Between a robot joint's housing and its cover we need a seal against sanding dust and splashed putty.

The housing is a round tube, 176 mm outside and 164 mm inside, cut off at 15° to the square. The cover's rim is a little wider and lies parallel to that cut, 2 mm away when its screws are tight; stops inside the cover fix this distance. A lip on the cover reaches 4 mm into the housing. Seen along the tube's axis it is 162.4 mm across, and it must go in freely.

The screws are small and the cover is plastic, so the seal must not need much force. The cover comes off for service. Indoors, no oil on this side. We use 120 a year.

A slanted cut through a round tube is an ellipse, so a round ring would not cover the rim. Dividing by cos 15° stretches the long axes: 182.2 × 176 mm outside and 169.8 × 164 mm inside. The band then lies on the whole 6 mm rim and no further, and at the rim the cover's lip passes inside it with 0.8 mm to spare. The lip runs along the tube's axis, but the band's edge stands square to the cut. Across the 2 mm gap they close by 2 × tan 15° = 0.5 mm at one end of the long axis, which leaves 0.3 mm there. Before the foam is squeezed, it all but touches the lip at that end; it is soft enough to give way.

The gap is fixed at 2 mm. I make the seal 3 mm thick, so the cover squeezes it by a third. Closed-cell foam takes that with little force, which spares the small screws and the plastic cover. It also takes up unevenness in the two faces and lets no water through its cells.

It is cut flat from sheet in one piece, with no joint to leak. No screw crosses the rim, so it needs no holes. The sheet is self-adhesive on one face, which sticks to the cover's rim, so the seal comes off and goes back with the cover.

CAD program (CadQuery, mm):

```python
"""Shoulder gasket. Closed-cell foam; the cap squeezes it by a third."""

import math
import cadquery as cq

# The gasket itself is drawn flat, from z = 0 up.
barrel = 176
wall = 6
SLANT = 15
GASKET_T = 3

stretch = 1 / math.cos(math.radians(SLANT))
gasket = (
    cq.Workplane("XY")
    .ellipse(barrel / 2 * stretch, barrel / 2)
    .ellipse((barrel / 2 - wall) * stretch, barrel / 2 - wall)
    .extrude(GASKET_T)
)

result = gasket
```
